- Keeps a servo's circuit board from shorting to the metal cover beneath it. Datum: the cover's floor, z up; mm.
- The floor is a flat recess, 32.4 × 16.2, with its corners cut off by 3 and rounded. Its end walls rise to z 1.5.
- The board's underside hangs at z 1.8. Soldered motor pins reach down to z 1.1.
- Voltage is 8.4 V at most. The motor nearby is held to about 70 °C.
- No load, but it must stay down under the vibration of a model car.
- It goes in by hand before the case is closed; 5,000 a year.

At 8.4 V any sound film insulates, so handling and space decide. Polyester film 0.25 thick is stiff enough to lay flat by hand and leaves 0.85 under the motor's pins.

The strip comes with adhesive on its back, which holds the pad down without screws or clips. At 5,000 a year a simple steel-rule die blanks it in one stroke.

The outline follows the recess, 0.3 inside it all round: 31.8 × 15.6, with the corners cut and rounded to match. The margin lets the pad drop in without its edge climbing the wall, and it still lies under all the pins.

CAD program (CadQuery, mm):

```python
"""Insulating pad."""

import math
import cadquery as cq

LENGTH = 40
WIDTH = 20  # standard servo bay
WALL, POST, ROOM_R = 1.2, 5.3, 3.3  # the corner posts make the room an octagon
SPIGOT_T = 0.7
GAP = 0.3
LEDGE = 1.9
PAD_T = 0.25


def room_outline(grow=0, shorter=0):
    """The octagon between walls and corner posts, grown all round, and cut shorter at both ends."""
    return (
        cq.Sketch()
        .rect(LENGTH - 2 * (WALL - grow + shorter), WIDTH - 2 * (WALL - grow))
        .vertices()
        .chamfer(POST + grow * (2 - math.sqrt(2)) - shorter)
        .reset()
        .vertices()
        .fillet(ROOM_R + grow)
        .reset()
    )


pad = cq.Workplane("XY").placeSketch(room_outline(-SPIGOT_T - GAP, LEDGE)).extrude(PAD_T)

result = pad
```
